- Closes the underside of a swivelling wheel carrier in a floor robot, and keeps the axle in when the robot is lifted.
- Measured from the swivel axis at floor level; the axle lies along x at z 12.
- Carrier above: a round rim, 48 mm outside and 45 inside, ending at z 12. Two bosses of 5.5 mm end at z 7.5, at (0, ±15), with pilots for 2.6 × 8 mm tapping screws, head 4.9 × 2.2 mm.
- Axle: 2 mm at its ends. The carrier holds its upper half at x ±18.25 to ±20.25, and has walls 1.5 mm thick at x ±5.6 to ±7.1, of which the one at +x locates it endways.
- Wheels: 24 × 6 mm at x ±14. A 12 mm gear turns between the walls, and its 4.4 mm hub passes through the one at +x.
- It turns in a 50 mm well, just above the floor, among dust and hair. Wheel thrust is about 1 N.
- 60,000 needed yearly.

The cap lives between a turning axle and the floor, so clearance both ways sets its shape. Its underside is at z 3. With a 1.5 mm floor, the gear still has 1.5 mm below it.

I mould it in acetal, since the axle runs in it without grease. Two cheeks complete the axle's bearings from below.

The wheels pass through slots of 7.6 × 21 mm. That leaves 0.8 mm beside each wheel and about 1.1 mm before and behind it, and keeps the openings for hair small. Two inner walls continue the carrier's partitions, but only 1.2 mm thick, so that the carrier alone locates the axle and the two pieces can't fight over it.

The screws sit in cups with their seats at z 6. A 2.2 mm head then ends at 3.8, above the cap's own face, and can't scratch the floor. The cups' upper ends are 1.2 mm conical collars that centre the cap on the carrier's bosses.

The part in OpenSCAD (millimetres):

```openscad
// Cage cap.

$fn = 192;

WALL = 1.5;
RIB = 1.0;
DRAFT = 1;
FINE_DRAFT = 0.6;  // ribs, bosses and bores
PLAY = 0.2;  // between mouldings that lie in each other
LEAD_IN = 0.3;
CLEAR_D = 3.0;
BOSS_D = 5.5;
HEAD_ROOM_D = 6.0;
SPIGOT_H = 1.2;
FACE_MODULE = 0.6;
SHIFT = 0.3;  // pinions are shifted out and wheels in, in modules
PINION_ADDENDUM = 0.9;
PINION_TEETH = 10;
CROWN_CLEARANCE = 0.25;
DISC_T = 1.3;
HUB_D = 4.4;
RUN_D = 2.15;
END_PLAY = 0.3;
WHEEL_D = 24;
WHEEL_W = 6;
TRACK = 28;
AXLE_Z = WHEEL_D / 2;
AXLE_L = 42;
CHEEK_X = 18.25;
CHEEK_T = 2;
CHEEK_W = 9;
THRUST_H = 0.3;
CAGE_D = 48;
CAP_Z = 3;
CAGE_ROOF_Z = 25;
CAGE_TOP_Z = CAGE_ROOF_Z + WALL;
CAGE_SCREWS = [[0, -15], [0, 15]];
CAP_SEAT_Z = 6;
EPS = 0.01;

function tip_r(teeth, shift, module_size) =
    module_size * (teeth / 2 + shift + (shift > 0 ? PINION_ADDENDUM : 1));

CROWN_ROOT = tip_r(PINION_TEETH, SHIFT, FACE_MODULE) + CROWN_CLEARANCE;  // from a pinion's axis to the root plane of its crown gear
PARTITION_X = CROWN_ROOT + DISC_T + THRUST_H + 0.05;  // the cage's wall between crown and fixed wheel locates the axle

// A rectangle of the given size at height root, narrowing by the draft toward height tip.
module prism(size, root, tip, draft = DRAFT) {
    h = abs(tip - root);
    inset = 2 * h * tan(draft);
    translate([0, 0, root])
        mirror([0, 0, tip < root ? 1 : 0])
            linear_extrude(height = h, scale = [1 - inset / size[0], 1 - inset / size[1]])
                square(size, center = true);
}

// A boss or a cored hole: d across at height tip, widening toward height root.
module peg(d, tip, root, draft = FINE_DRAFT) {
    h = abs(root - tip);
    wide = d + 2 * h * tan(draft);
    translate([0, 0, min(tip, root)])
        cylinder(h = h, d1 = tip < root ? d : wide, d2 = tip < root ? wide : d);
}

// Two copies, opposite each other at radius r.
module pair(r) {
    for (a = [0, 180])
        rotate([0, 0, a])
            translate([r, 0, 0])
                children();
}

module axle(d) {
    translate([0, 0, AXLE_Z])
        rotate([0, 90, 0])
            cylinder(h = AXLE_L, d = d, center = true);
}

// The lower half of the cage, with a chamfered rim.
module cage_body() {
    r = CAGE_D / 2 - (AXLE_Z - CAP_Z) * tan(DRAFT);
    c = 2 * LEAD_IN;
    rotate_extrude()
        polygon([
            [0, CAP_Z],
            [r - c, CAP_Z],
            [r + c * sin(DRAFT), CAP_Z + c * cos(DRAFT)],
            [CAGE_D / 2, AXLE_Z],
            [0, AXLE_Z]
        ]);
}

// The room inside the walls, open at the axle's plane.
module cage_room() {
    narrow = CAGE_D - 2 * WALL - 2 * (AXLE_Z - CAP_Z) * tan(DRAFT);
    peg(narrow, CAP_Z + WALL, AXLE_Z + EPS, DRAFT);
}

// Two boxed cheeks that each carry half a bearing of the axle.
module axle_cheeks(root) {
    depth = CAGE_D / 2 - CHEEK_X;
    difference() {
        intersection() {
            pair(CHEEK_X + depth)
                difference() {
                    prism([2 * depth, CHEEK_W], root, AXLE_Z, FINE_DRAFT);
                    prism([2 * (depth - CHEEK_T), CHEEK_W - 2 * WALL], AXLE_Z + EPS, root - EPS, FINE_DRAFT);
                }
            cylinder(h = CAGE_TOP_Z, r = CAGE_D / 2 - WALL / 2);
        }
        axle(RUN_D);
    }
}

// Two walls that shut the gear off from the lint of the wheel slots.
module partitions(root, thickness) {
    difference() {
        intersection() {
            pair(PARTITION_X + WALL / 2)
                prism([thickness + 2 * abs(root - AXLE_Z) * tan(FINE_DRAFT), CAGE_D], root, AXLE_Z, FINE_DRAFT);
            cylinder(h = CAGE_TOP_Z, r = CAGE_D / 2 - WALL / 2);
        }
        axle(HUB_D + 2 * END_PLAY);
    }
}

module wheel_slots() {
    r = 1;
    translate([0, 0, CAP_Z - EPS])
        linear_extrude(height = WALL + 2 * EPS)
            pair(TRACK / 2)
                offset(r = r)
                    square([WHEEL_W + 1.6 - 2 * r, WHEEL_D - 3 - 2 * r], center = true);
}

module screw_hole() {
    peg(HEAD_ROOM_D - 2 * PLAY, CAP_SEAT_Z, CAP_Z - EPS);
    peg(CLEAR_D, CAP_SEAT_Z + WALL + EPS, CAP_SEAT_Z - EPS);
    peg(BOSS_D + PLAY / 2, CAP_SEAT_Z + WALL, CAP_SEAT_Z + WALL + SPIGOT_H + EPS, 15);
}

module cap() {
    difference() {
        union() {
            difference() {
                cage_body();
                cage_room();
            }
            axle_cheeks(CAP_Z + WALL - EPS);
            partitions(CAP_Z + WALL - EPS, RIB + PLAY);  // thinner, so that only the cage locates the axle
            // cups that sink the screw heads and centre the cage's bosses
            for (p = CAGE_SCREWS)
                translate(p)
                    peg(HEAD_ROOM_D + 2 * WALL - 2 * PLAY, CAP_SEAT_Z + WALL + SPIGOT_H, CAP_Z + WALL - EPS);
        }
        wheel_slots();
        for (p = CAGE_SCREWS)
            translate(p)
                screw_hole();
    }
}

cap();
```
